To change a prosthetic hand, the user turns this part by hand, without a tool. It ties the hand's plug to the wrist's socket. With the socket's end face as zero and the hand side positive: the socket has an outside thread M32 × 0.75 from −2.5 to 0, then a Ø30.6 undercut, and below it a Ø39 flange whose top is at −4. The plug's flange, Ø30 and 1.5 thick, lies on the end face; its neck above is Ø23. The hand's fork comes down to 3.4 mm. Pins in the socket take the twist and the plug's long spigot takes the bending, which leaves a pull of up to 200 N. Sweat and light rain get there. Yearly number: 25.

A union nut does this with one thread and one lip. It is turned from 6061-T6, which is light and strong enough here, and anodised gold, so the user sees which ring to turn.

The lip is 1.5 mm thick with a 23.4 mm hole. It clears the plug's neck and bears on the flange; 200 N on that ring, 226 mm² between the chamfers, are under 1 MPa. The nut stays on the plug when it is open, so it can't be lost.

It runs from −3.8 to 3 mm: 0.2 mm short of the socket's flange, so that the lip and not the rim closes first, and 0.4 mm under the fork. A relief of Ø32.3 behind the M32 × 0.75 thread lets the tool run out. Outside it is Ø37 at the top and Ø36.6 below, with a Ø35 groove between.

Both bands have a straight knurl of 0.8 mm pitch, 0.25 mm deep, for a wet hand. Fingers that pinch with 50 N would turn smooth bands with about 0.9 N m when dry (friction 0.5), but only 0.4 N m when wet (0.2), so a nut closed dry might not open in the rain. On the knurl's 45° flanks wet skin holds (1 + 0.2) / (1 − 0.2) = 1.5 times the force that presses it there. If they take a quarter of the pinch, and the rest stays at 0.2, the wet hand has 1 N m. By the same sum a dry hand has 2.1 N m, more than a wet one can undo, so the user is taught to close the nut with a light pinch: 20 N give 0.8 N m when dry. The knurl is rolled before the nut is bored and threaded, on bands turned 0.15 mm under size, because rolling raises the crests.

The model, in build123d:

```python
"""Lock ring. z = 0 is the top of the socket's flange, so the socket's end face is at z = 4; the hand is toward +z."""

import math
from build123d import *

CUT = Mode.SUBTRACT
PITCH = {1.6: 0.35, 2: 0.4, 2.5: 0.45, 3: 0.5, 4: 0.7, 5: 0.8, 6: 1, 10: 1}
EDGE = 0.3  # chamfer on turned edges
COUPLING_D = 37
LOCK_RING = [(32, 0.2), (COUPLING_D - 0.4, 0.2), (COUPLING_D - 0.4, 3.6), (35, 3.6), (35, 5), (COUPLING_D, 5), (COUPLING_D, 7), (23.4, 7), (23.4, 5.5), (32.3, 5.5),
             (32.3, 4), (32, 4, 0)]
KNURL_TEETH, KNURL_DEPTH = 144, 0.25  # 0.8 mm pitch; the bands' diameters are over the crests


def figure(points, plane=Plane.XY):
    """A face through (u, v) or (u, v, corner radius)."""
    spots, ends = [Vector(*p[:2]) for p in points], []
    for k, p in enumerate(spots):
        a, b = (spots[k - 1] - p).normalized(), (spots[(k + 1) % len(spots)] - p).normalized()
        r, half = points[k][2] if len(points[k]) > 2 else 0, math.radians(a.get_angle(b)) / 2
        leg = r / math.tan(half)
        ends.append((p + a * leg, p + (a + b).normalized() * (r / math.sin(half) - r), p + b * leg) if r else (p,))
    edges = []
    for here, there in zip(ends, ends[1:] + ends[:1]):
        if len(here) > 1:
            edges.append(Edge.make_three_point_arc(*here))
        if (there[0] - here[-1]).length > 1e-6:
            edges.append(Edge.make_line(here[-1], there[0]))
    return plane * Face(Wire(edges))


def half_section(outline):
    """The face that a turned outline revolves. Square outer corners are chamfered; a negative third figure is a radius."""
    spots, points = [Vector(p[0] / 2, p[1]) for p in outline], []
    for k, p in enumerate(spots):
        a, b = (spots[k - 1] - p).normalized(), (spots[(k + 1) % len(spots)] - p).normalized()
        size = outline[k][2] if len(outline[k]) > 2 else EDGE * (p.X > 0 and a.cross(b).Z < -0.99)
        points += [tuple(p + way * size)[:2] for way in (a, b)] if size > 0 else [(p.X, p.Y, -size)]
    return figure(points, Plane.XZ)


def pilot(bore):
    """Diameter and full depth of the drill that starts a hole."""
    if bore.kind == "tap":
        return round(bore.d - PITCH[bore.d], 2), bore.depth + 2 * PITCH[bore.d] * bore.blind
    if bore.kind == "ream":
        return round(bore.d - 0.2, 1), bore.depth + 0.6 * bore.blind
    return bore.d, bore.depth


def bores(table):
    """Cuts a table of holes into the piece being built."""
    for bore in table:
        (d, deep), r = pilot(bore), bore.d / 2
        mouth = [(bore.sink / 2 + 0.01, -0.01), (r, bore.sink / 2 - r)] if bore.sink else [(r, -0.01)]
        floor = [(d / 2, bore.depth), (d / 2, deep)] * (d < bore.d) + [(0, deep + 0.3 * d)] if bore.blind else [(0, bore.depth)]
        tool = Solid.revolve(figure([(0, -0.01), *mouth, (r, bore.depth), *floor], Plane.XZ), 360, Axis.Z)
        add(Plane(Vector(bore.at), z_dir=bore.along) * tool, mode=CUT)


outline = LOCK_RING
holes = ()

with BuildPart() as piece:
    revolve(half_section(outline), Axis.Z)
    for d, z in ((COUPLING_D - 0.4, 0), (COUPLING_D, 4)):  # a straight knurl on either band, with a crest on +X
        with BuildSketch(Plane.XY.offset(z)):
            with PolarLocations(d / 2 + 0.05, KNURL_TEETH, 180 / KNURL_TEETH):
                RegularPolygon(KNURL_DEPTH + 0.05, 4)
        extrude(amount=4, mode=CUT)
    bores(holes)

result = piece.part
```
